Four of these screws hold each end cap of an air cylinder to its barrel, and the machine's frame then bolts to the same four points with M6 bolts. Measured from the screw's seat in the cap, the barrel's end is 8.6 mm further in, beyond a 6.6 mm hole through the cap, with an M6 x 1 thread 16 mm deep in aluminium. Outward, a round pocket 10.5 mm wide runs 17.4 mm to the cap's outer face, and nothing may stand out of it. At the proof pressure of 12.4 bar the four share 1,558 N, so 390 N each; the frame's bolts pass on up to 1,043 N of thrust per cylinder. If the frame holds both ends rigidly, the 750 N load on the cylinder bends it and adds up to 1,050 N on each upper screw. Indoor use, 9,600 a year.

The screw has to be a fastener and a threaded mounting point in one, so its head becomes a long nut: 10 mm round, 17 long, ending 0.4 mm inside the cap's face. At 9,600 a year it is cold-headed from 23MnB4, the outside thread rolled, the head drilled and tapped, then hardened and zinc plated.

The shank is 22 mm long and reaches 13.4 mm into the barrel, over twice the thread's diameter, which suits aluminium. Even 390 + 1,050 = 1,440 N on 20 mm² is only 72 MPa. Tightening pulls harder: a frame bolt at the usual 10 N·m draws about 10 / (0.2 × 0.006) = 8,300 N through the shank, or 415 MPa. So the screw is hardened to class 8.8, which yields at 640 MPa.

A spanner can't get round the head in its pocket, so the drive is an internal hexagon, 6.1 across flats and 4 deep. That is just wide enough for an M6 bolt to pass through to the thread behind it, which leaves 8 mm of full thread for the frame's bolt.

The part in FreeCAD (millimetres):

```python
"""Cap screw."""

import math
import FreeCAD as App
import Part
from FreeCAD import Vector

SCREW_D = 6
SCREW_L = 22
SCREW_CORE = 5
SCREW_HEAD_D, SCREW_HEAD_L, SCREW_KEY, SCREW_KEY_L = 10, 17, 6.1, 4
SCREW_BLANK, SCREW_NECK, MOUNT_THREAD_L, MOUNT_DRILL_L = 5.35, 1.5, 12, 14


def tan(degrees):
    return math.tan(math.radians(degrees))


def turned(points):
    """A solid of revolution: points are (radius, z) about Z."""
    outline = [Vector(r, 0, z) for r, z in points]
    profile = Part.Face(Part.makePolygon(outline + outline[:1]))
    return profile.revolve(Vector(0, 0, 0), Vector(0, 0, 1), 360)


def drill_point(diameter, angle=140):
    return diameter / 2 / tan(angle / 2)


head, shank, floor = SCREW_HEAD_D / 2, SCREW_D / 2, SCREW_HEAD_L - MOUNT_DRILL_L
screw = turned([(0, -SCREW_L), (shank - 0.6, -SCREW_L), (shank, -SCREW_L + 0.6), (shank, -SCREW_NECK), (SCREW_BLANK / 2, -SCREW_NECK), (SCREW_BLANK / 2, 0),
                (head, 0), (head, SCREW_HEAD_L - 0.4), (head - 0.4, SCREW_HEAD_L),
                (shank, SCREW_HEAD_L), (shank, SCREW_HEAD_L - MOUNT_THREAD_L), (SCREW_CORE / 2, SCREW_HEAD_L - MOUNT_THREAD_L), (SCREW_CORE / 2, floor),
                (0, floor - drill_point(SCREW_CORE, 118))])

corner = SCREW_KEY / 2 / math.cos(math.radians(30))
hexagon = [Vector(corner * math.cos(math.radians(60 * i)), corner * math.sin(math.radians(60 * i)), SCREW_HEAD_L) for i in range(6)]
key = Part.Face(Part.makePolygon(hexagon + hexagon[:1])).extrude(Vector(0, 0, -SCREW_KEY_L))

result = screw.cut(key).removeSplitter()
Part.show(result)
```
